Design a cover that bridges the front of a robot's track unit, ties its two side plates together and keeps hands off the belt from above.

- Datum: the front sprocket's axis.
- The plates' outer faces are 116.7 mm apart.
- Each plate has M5 threads 86 and 56 mm ahead of the axis, both 44 mm above it.
- The belt turns round the axis at a radius of 92 mm, between the plates.
- A bearing housing of 38 mm radius sits on each outer face, centred on the axis.
- One plate has a leg that rises rearward at 45 degrees. It passes 100 mm above the axis at 17 mm behind it.
- A person may lean on the cover with 200 N.
- Outdoors, in mud; it comes off for belt work.
- Forty a year.

One folded U does all three jobs: its top spans the belt, and its cheeks lie on the plates' outer faces. It is 5052 sheet of 2.28 mm, laser-cut and bent twice, with 116.7 mm inside. The cheeks are 116 mm deep, so the second bend needs a gooseneck punch.

The top's underside lies 144 mm above the axis. That is 52 mm over the belt and well above the rising leg. The cover runs from 108 mm ahead of the axis to 17 mm behind it.

Low down, each cheek is only 65 mm long and stops 43 mm ahead of the axis, which clears the bearing housing. Two 5.5 mm holes in each take the screws.

Leaning gives 200 × 116.7 / 4 = 5.8 N m in the top. Over its full width of 125 mm the stress is about 54 MPa, well under the sheet's yield.

The four screw holes are the only ones, since holes to lighten the cover would open the way to the belt. The belt would pass about 55 mm under a 32 mm hole in the top, within a finger's reach; ISO 13857 asks for 120 mm behind a round hole of that size. Holes of 18 and 26 mm in the cheeks would come within 4 to 28 mm of the belt's circle and let fingers in from the side.

The cover guards the belt from above only. On the plate without the leg, a hand still gets in under the cheek's sloping edge, which passes 19 mm higher than the belt at the axis, and the U is open in front and behind. At the back the gap over the belt is 52 mm high, and when the robot drives forward the belt's top run can draw a hand in there. A weatherproof warning label on the top says so.

The part in FreeCAD (millimetres):

```python
"""Nose bracket. The front sprocket's axis lies along y at x = -397, z = 92; -x is ahead, +z is up, and y = 0 is midway between the plates."""

import math

import FreeCAD as App
import Part
from FreeCAD import Vector

T_PANEL = 2.28
T_PLATE = 6.35
CLEAR = {3: 3.4, 4: 4.5, 5: 5.5, 6: 6.6, 8: 9}
FRAME_GAP = 104
NOSE_X, NOSE_Z, NOSE_SCREWS = (-505, -380), (122, 238), [(-483, 136), (-453, 136)]
NOSE_HALF = FRAME_GAP / 2 + T_PLATE


def outline(*points):
    """A face through corners (x, y, z) or (x, y, z, radius)."""
    spots, ends, edges = [Vector(*p[:3]) for p in points], [], []
    for k, p in enumerate(points):
        here, r = spots[k], p[3] if len(p) > 3 else 0
        if not r:
            ends.append((here, None, here))
            continue
        a = (spots[k - 1] - here).normalize()
        b = (spots[(k + 1) % len(spots)] - here).normalize()
        half = a.getAngle(b) / 2
        reach = r / math.tan(half)
        middle = here + (a + b).normalize() * (r / math.sin(half) - r)
        ends.append((here + a * reach, middle, here + b * reach))
    for (first, middle, last), following in zip(ends, ends[1:] + ends[:1]):
        if middle is not None:
            edges.append(Part.Arc(first, middle, last).toShape())
        if (following[0] - last).Length > 1e-6:
            edges.append(Part.LineSegment(last, following[0]).toShape())
    return Part.Face(Part.Wire(edges))


(x0, x1), (z0, z1), y = NOSE_X, NOSE_Z, NOSE_HALF
w = y + T_PANEL  # half the width over the bent sheet

# the section of the sheet, with an inside bend radius of T_PANEL
section = outline(
    (x0, -y, z0),
    (x0, -y, z1 - T_PANEL, T_PANEL),
    (x0, y, z1 - T_PANEL, T_PANEL),
    (x0, y, z0),
    (x0, w, z0),
    (x0, w, z1, 2 * T_PANEL),
    (x0, -w, z1, 2 * T_PANEL),
    (x0, -w, z0),
)
sheet = section.extrude(Vector(x1 - x0, 0, 0))

side = outline(
    (x0, -w, z0, 8),
    (-440, -w, z0, 6),
    (-440, -w, 160, 10),
    (x1, -w, 220, 10),
    (x1, -w, z1),
    (x0, -w, z1),
)
part = sheet.common(side.extrude(Vector(0, 2 * w, 0)))

# no others, which would let fingers reach the belt
for x, z in NOSE_SCREWS:
    part = part.cut(Part.makeCylinder(CLEAR[5] / 2, 2 * w + 2, Vector(x, -w - 1, z), Vector(0, 1, 0)))

result = part.removeSplitter()  # a warning label goes on the top
Part.show(result)
```
